- Holds a screen above a robot cart's deck; 600 a year.
- Datum: centre of the post's foot on the deck.
- Deck: 12 mm steel. An M8 × 30 bolt comes up at the datum, and a 6 mm dowel, 13 mm to one side, stands 10 mm proud.
- Screen plate: 6 mm steel, flat against a face 20 mm from the post's axis and parallel to the dowel's offset. It has two M5 threads on the post's centre line at heights 445 and 525 mm. The screws are 45 mm long and enter from the opposite face.
- Screen: 4.8 kg, 710 mm wide, its centre 95 mm to the side of the post at height 485 mm.
- Allow for a 50 N push at the screen's middle or its far edge.
- Indoors, in view.

A push at the far edge twists the post with 50 × 0.45 = 22.5 N m, and one at the middle bends it with 24 N m. A closed 40 × 40 mm extrusion in 6063-T6 handles both, and needs only sawing, drilling, tapping and anodising.

Its section has four cells round a central core, with 10 mm webs between. Bending and the screen's weight give about 29,000 / 6,300 = 5 MPa at the foot. The core is tapped M8, 22 mm deep, for the foot bolt. A 6.05 mm hole in one web takes the dowel, which resists the twist: 22.5 / 0.013 = 1.7 kN, or 29 MPa over its 10 mm length.

Two 5.5 mm holes cross the post along its middle web, which keeps the long screws from crushing it. The post is 565 mm long and ends 40 mm above the upper screw.

CAD program (FreeCAD, mm):

```python
"""Monitor post."""

import math

import FreeCAD as App
import Part
from FreeCAD import Vector

LEG = 40
POST = 565
POST_HOLES = (445, 525)
POST_PIN = 13
CLEAR = {2.5: 2.7, 3: 3.4, 4: 4.5, 5: 5.5, 6: 6.6, 8: 9}
CORE = {2.5: 2.05, 3: 2.5, 4: 3.3, 5: 4.2, 6: 5, 8: 6.8, 12: 10.2}
X = Vector(1, 0, 0)
Z = Vector(0, 0, 1)


def rounded_square(size, r, x=0, y=0):
    """A square face with rounded corners, centred on (x, y)."""
    h = size / 2
    k = h - r
    m = k + r * math.sqrt(0.5)
    side = Part.LineSegment(Vector(h, -k, 0), Vector(h, k, 0)).toShape()
    corner = Part.Arc(Vector(h, k, 0), Vector(m, m, 0), Vector(k, h, 0)).toShape()
    edges = []
    for angle in (0, 90, 180, 270):
        edges += [e.rotated(Vector(), Z, angle) for e in (side, corner)]
    return Part.Face(Part.Wire(edges)).translated(Vector(x, y, 0))


def leg_section():
    """Closed 40 x 40 extrusion: four cells round a core for M8, and a groove down each face."""
    cells = [rounded_square(12, 2, x, y) for x in (-11, 11) for y in (-11, 11)]
    groove = Part.makePlane(2, 3, Vector(LEG / 2 - 1, -1.5, 0))
    grooves = [groove.rotated(Vector(), Z, angle) for angle in (0, 90, 180, 270)]
    core = Part.Face(Part.Wire(Part.makeCircle(CORE[8] / 2)))
    return rounded_square(LEG, 4).cut(cells + grooves + [core]).Faces[0]


LEG_THREAD = 22

piece = leg_section().extrude(Vector(0, 0, POST))
holes = [
    Part.makeCylinder(8 / 2, LEG_THREAD),
    Part.makeCylinder(6.05 / 2, 12, Vector(0, -POST_PIN, 0)),
]
for z in POST_HOLES:
    holes.append(Part.makeCylinder(CLEAR[5] / 2, LEG, Vector(-LEG / 2, 0, z), X))

result = piece.cut(holes)
Part.show(result)
```
